Once per turn, a rotary table's control has to see where zero is. Please design the target that its sensor looks for.

The target rides on the flat top face of an aluminium bronze worm wheel turning at up to 11 rpm in oil splash. The bronze is at least 20 mm thick and may be tapped. An M12 inductive sensor points inwards at the axis. Its face is 114.3 mm from the axis and its centre 10 mm above the wheel's face. It senses steel at up to 2 mm. Stay outside the spindle, which has an 83 mm radius, and under 29 mm high. The target must never touch the sensor. 60 a year.

An inductive sensor sees steel best, so the target is a C45 block, milled from flat bar and bolted to the bronze.

It measures 18 x 32 x 18 mm and is centred 104 mm from the axis. That puts its outer face at 113, a gap of 1.3 mm, inside the 2 mm range. At 18 high it covers the whole 12 mm sensor face, which spans heights 4 to 16.

The upright edges are rounded to 8 mm. A square corner would swing at a radius of 114.1, only 0.2 from the sensor; the rounded one reaches 113.3 and clears it by 1 mm.

Two M6 screws, 17 mm apart, keep it from twisting. Their heads are sunk 12 deep, leaving 6 mm of steel under them.

The part in build123d (millimetres):

```python
"""Home dog."""

from build123d import *

CLEAR = {3: 3.4, 5: 5.8, 6: 6.6, 8: 9, 10: 11, 16: 17.5}
HEAD = {6: 11, 8: 14.5, 16: 26}
DOG_SIZE = (18, 32, 18)
DOG_CORNER = 8
DOG_SINK = 12
DOG_SCREWS = [(0, -8.5), (0, 8.5)]
UP = (Align.CENTER, Align.CENTER, Align.MIN)


def above(z, places=((0, 0),)):
    return [Pos(x, y, z) for x, y in places]


def counterbore(places, size, sink):
    with Locations(*places):
        CounterBoreHole(CLEAR[size] / 2, HEAD[size] / 2, sink)


with BuildPart() as dog:
    Box(*DOG_SIZE, align=UP)
    fillet(dog.edges().filter_by(Axis.Z), DOG_CORNER)
    counterbore(above(DOG_SIZE[2], DOG_SCREWS), 6, DOG_SINK)

result = dog.part
```
